Each jaw of a pneumatic clamp swings on a 20 mm pin between two hanging lugs. There are four lugs in a clamp, so 480 a year.

Take the pin's axis as zero. The lug hangs from the underside of a steel plate 65 mm above it. The lugs of a pair stand 66 mm apart inside, with the jaw's pivot boss between them. Under them passes the jaw's crossbar, whose top face is 40 mm from the pin and swings with the jaw through about 23 degrees. The lug must clear it at every angle.

In the worst grip the pin presses on each lug with 4.9 kN toward the clamp's centre and 3.8 kN up. The pin itself does not turn in the lug.

I cut the lug by laser from 12 mm S355 plate and weld it under the clamp plate. The pin hole is reamed to 20 mm after welding, so that the two holes of a pair line up for one straight pin.

The crossbar sets the lower end. It circles the pin at 40 mm, so a round of 34 mm radius about the pin clears it by 6 mm at every angle and leaves 24 mm of steel round the hole.

From that round the sides run as tangents to a top 84 mm wide. There the 4.9 kN acts on a lever of 65 mm: 318,500 / 14,100 = 23 MPa at the weld. In the hole, the combined 6.2 kN presses with 6,200 / (20 x 12) = 26 MPa, which is low for a pin that stands still.

The part in OpenSCAD (millimetres):

```openscad
// Jaw lug. The origin is the jaw's pivot.

$fn = 96;

JAW_DROP = 65;
LUG_TOP = 84;
LUG_R = 34;
LUG_T = 12;
PIN_D = 20;

eps = 0.01;

left = [-LUG_TOP / 2, JAW_DROP];
right = [LUG_TOP / 2, JAW_DROP];

difference() {
    linear_extrude(LUG_T)
        hull() {
            circle(LUG_R);
            polygon([right, left, [0, 0]]);
        }
    translate([0, 0, -eps])
        cylinder(d = PIN_D, h = LUG_T + 2 * eps);
}
```
